Technicians reach the cabin battery of our hotel robot through an opening in its back. Design the lid for it.

Datum: the cabin's middle in x, y to the back, z from the floor. The opening is x = ±76, z = 498 to 672, in a 3 mm skin. The skin's outside is level at y = 200 as far as x = ±10, then curves forward with R198 about y = 2; the lid must continue that surface. Behind it stand two posts with their rear faces at y = 175, centred on x = ±60, with M4 threads at z = 514 and 656. The battery reaches back to y = 178 between them and needs air.

It takes only a hand's push, but sits over lithium cells and must be self-extinguishing. It comes off with one screwdriver. One a robot, 2,000 robots a year.

The lid has to follow a curved skin and still reach posts some 16 mm behind it, so it is moulded in self-extinguishing ABS with a 3 mm wall and its own distance pieces.

Those are four sunk wells. Each runs from the outer surface in to the post and ends in a 3 mm floor with a 4.5 mm hole. The M4 screw clamps that floor straight onto the post, so the curved wall isn't bent when it is tightened, and the head lies out of sight. The wells are 9 mm wide inside at the floor and widen outward, which lets the mould open straight to the back.

The lid measures 151 x 173 mm and leaves a 0.5 mm seam all round. Five slots, 64 x 3.5 mm and 9 mm apart, let air in low down, round z = 538. The inside corners are rounded to 1.5 mm, and to 0.5 mm round the screw seats, where the head needs the flat.

The part in CadQuery (millimetres):

```python
"""Service cover."""

import cadquery as cq

WALL = 3
COVE = WALL / 2
WELL_COVE = 0.5
SEAM = 0.5  # between neighbouring skins
SIDES = (-1, 1)  # left, right
CLEAR = {3: 3.4, 4: 4.5, 5: 5.5, 6: 6.6, 8: 9}  # ISO 273
BACK_Z = (446, 704)
BACK_HALF, BACK_Y, BACK_R = 208, 200, 198  # half width, rear y, rear radius
HATCH_HALF, HATCH_Z = 76, (498, 672)
POST = 20
REAR_POST = (60, 165)
POST_BACK = REAR_POST[1] + POST / 2
HATCH_SCREW_Z = (514, 656)
SCREWS = [(s * REAR_POST[0], z) for s in SIDES for z in HATCH_SCREW_Z]


def cabin_body(inset=0):
    """The cabin's rounded back at the height of the hatch."""
    return (
        cq.Workplane("XY", origin=(0, BACK_Y - BACK_R, BACK_Z[0]))
        .slot2D(2 * (BACK_HALF - inset), 2 * (BACK_R - inset))
        .extrude(BACK_Z[1] - BACK_Z[0])
    )


def screw_wells(d, y):
    cones = [
        cq.Solid.makeCone(d / 2, d / 2 + 1, 50, cq.Vector(x, y, z), cq.Vector(0, 1, 0))
        for x, z in SCREWS
    ]
    return cq.Workplane(obj=cq.Compound.makeCompound(cones))


# A part of the cabin's back with sunk screws into the rear posts
window = cq.Workplane("XY", origin=(0, 150, sum(HATCH_Z) / 2)).box(
    2 * (HATCH_HALF - SEAM), 300, HATCH_Z[1] - HATCH_Z[0] - 2 * SEAM
)
core = cabin_body(WALL).cut(screw_wells(14, POST_BACK))
cover = cabin_body().intersect(window).cut(core)

# where the screw bosses meet the skin
cover = cover.edges(
    cq.selectors.BoxSelector((-70, 187, 500), (70, 194, 670))
).fillet(COVE)

# floors of the screw wells
floor = POST_BACK + WALL
cover = (
    cover.cut(screw_wells(9, floor))
    .edges(cq.selectors.BoxSelector((-70, floor - 0.5, 500), (70, floor + 0.5, 670)))
    .fillet(WELL_COVE)
)

bores = (
    cq.Workplane("XZ", origin=(0, POST_BACK, 0))
    .pushPoints(SCREWS)
    .circle(CLEAR[4] / 2)
    .extrude(-WALL)
)
cover = cover.cut(bores)

# air inlet
inlet = (
    cq.Workplane("XZ", origin=(0, 0, HATCH_Z[0] + 40))
    .rarray(1, 9, 1, 5)
    .slot2D(64, 3.5)
    .extrude(-300)
)
result = cover.cut(inlet)
```
